Please design the bearing for a thin rod that runs along the side of a jig borer's bed and works the vernier's correction. Each machine has two, 638.6 mm apart, which makes 80 a year.

The rod measures 7.95 mm and its axis lies 10 mm out from the bed's flat, vertical side. It turns less than 1° each way, with at most about 10 N across it. An arm 8 mm thick is pinned to the rod beyond each eye, its near face 8.2 mm from the eye's centre. These arms locate the rod lengthwise against the eyes.

The bed is of cast iron GJL-300 and offers a plain hole of 8 mm, 9 mm deep, square to its side. Rod, eyes and arms are put together first and go onto the bed as one unit. Oil and fine chips can reach the place.

With 10 N and a degree of swing, a plain steel bore is bearing enough and needs no bush. The eye is a C45 pin, turned from bar, then cross-drilled and reamed to 8 mm.

Its spigot measures 8.02 mm and presses into the bed's 8 mm hole. A spigot of 8.04 mm would be too tight: its 0.04 mm of interference would put about 340 N/mm² of tension on the iron round the hole, which breaks at 300. The 0.02 mm chosen halves the tension to 170 N/mm² and is still ample for 10 N. The spigot is 8 mm long, so it stops 1 mm short of the hole's floor and the shoulder seats on the bed. From that shoulder to the cross hole is 10 mm, which places the rod without any adjustment. Bending at the spigot is 10 N × 10 mm on a section modulus of 50 mm³, or 2 N/mm².

The head is 16 mm across. This leaves 4 mm of steel on each side of the rod and 0.2 mm to the arm beside it. Its flat end takes the press. The two eyes are already on the rod when they go in, and the rod lines up their bores.

The part in CadQuery (millimetres):

```python
"""Corrector eye.

The origin is on the rod's axis. x runs along the rod, and z straight out from the bed, whose side is at z = -10.
DECK_HALF and TABLE_ROD_AT are measured on the whole machine; here they only give that 10.
"""

import cadquery as cq

TIGHT = 0.02
DECK_HALF = 262
TABLE_ROD_AT = (-272, 533)
TABLE_ROD_D = 8

seat = TABLE_ROD_AT[0] + DECK_HALF
start, end = seat - 8, 8
shank_r = (8 + TIGHT) / 2  # twice this interference would crack the bed's iron
head_r = 16 / 2
lead = 0.5

eye = (
    cq.Workplane("XZ")
    .polyline([
        (0, start),
        (shank_r - lead, start),
        (shank_r, start + lead),
        (shank_r, seat),
        (head_r, seat),
        (head_r, end - lead),
        (head_r - lead, end),
        (0, end),
    ])
    .close()
    .revolve(360, (0, 0), (0, 1))
)

cross_hole = cq.Workplane("YZ").circle(TABLE_ROD_D / 2).extrude(40, both=True)

result = eye.cut(cross_hole)
```
